Three places on a drone's arms need a holder that stands a small antenna, or a mast 86 mm tall with a 30 g receiver on top, upright on a horizontal carbon tube of 30 mm. Antenna and mast both have a round foot of 8 mm, which is glued in with its lower end 26 mm above the tube's axis, and a lead, of 2 mm from under the antenna's foot or of 3 mm down the outside of the mast, must get to the top of the tube and away towards the hub, without being threaded through a hole, as its plug is already on. There are 106 mm of free tube between hub and arm joint, the holder must not be drilled into the tube, and it faces sun, rain and motor vibration; 300 a year.

The loads are a few newtons and 300 a year don't repay a mould, so I print it in ASA, which stands sunlight.

A collar 20 mm long with a 3.5 mm wall goes round the tube. It is slit below, and one tapping screw through two lugs draws the 2 mm gap together, so the tube stays whole. An 18 mm wide post on top has a socket 9 mm deep and 8.2 mm wide, which leaves a film for glue.

A slot 3.4 mm wide runs from the socket out through the post's hub side. It is open at the top as well, so a lead with its plug on is simply laid in, and leaves 2.5 mm above the tube.

It is printed with the tube's axis upright and the slot's open side on top. The strands then run round the collar, the way the screw pulls it, and the slot needs no support.

The part in CadQuery (millimetres):

```python
"""Antenna bracket. A slit collar on the carbon tube, with a socket for an antenna or the mast, and an open slot into which its lead is laid.
The origin lies on the tube's axis, with x pointing away from the hub and z up."""

import cadquery as cq

TUBE_D = 30
BOND = 0.1  # thickness of the glue all round the foot; the carbon tubes are sold ground to h9
CLEAR = {3: 3.4, 4: 4.5, 5: 5.5}
LEAD_IN = 0.5
POD_SLIT = 2
BRACKET_L = 20
BRACKET_D = 37
BRACKET_W = 18
BRACKET_TOP = 35
BRACKET_LUG, BRACKET_SCREW_Z, BRACKET_SEAT = (16, -25), -20.5, 26
BRACKET_SLOT, BRACKET_SLOT_Z = 3.4, 17.5
MAST_D = 8
ON_BASE = (True, True, False)


def turned(profile):
    """A solid of revolution about z, from its half section (radius, z)."""
    return cq.Workplane("XZ").polyline(profile).close().revolve(360, (0, 0), (0, 1))


def socket_bore(d, depth):
    """What a bore takes away: its mouth is at the origin, with a lead-in, and it runs along -z."""
    return turned([(0, 0), (d / 2 + LEAD_IN, 0), (d / 2, -LEAD_IN), (d / 2, -depth), (0, -depth)])


lug_w, lug_z = BRACKET_LUG
screw = cq.Workplane("XZ", origin=(0, 0, BRACKET_SCREW_Z))

bracket = (
    cq.Workplane("YZ")
    .circle(BRACKET_D / 2)
    .extrude(BRACKET_L / 2, both=True)
    .union(cq.Workplane("XY").box(BRACKET_L, BRACKET_W, BRACKET_TOP, centered=ON_BASE))
    .union(cq.Workplane("XY", origin=(0, 0, lug_z)).box(BRACKET_L, lug_w, -lug_z, centered=ON_BASE))
    .cut(cq.Workplane("YZ").circle(TUBE_D / 2).extrude(BRACKET_L / 2, both=True))
    .cut(cq.Workplane("XY", origin=(0, 0, lug_z)).box(BRACKET_L, POD_SLIT, -lug_z, centered=ON_BASE))
    .cut(socket_bore(MAST_D + 2 * BOND, BRACKET_TOP - BRACKET_SEAT).translate((0, 0, BRACKET_TOP)))
    .cut(
        cq.Workplane("XY", origin=(BRACKET_SLOT / 2 - BRACKET_L / 2, 0, BRACKET_SLOT_Z))
        .box(BRACKET_L, BRACKET_SLOT, BRACKET_TOP, centered=ON_BASE)
    )
    .cut(screw.circle(2.3 / 2).extrude(-lug_w))
    .cut(screw.circle(CLEAR[3] / 2).extrude(lug_w))
)

result = bracket
```
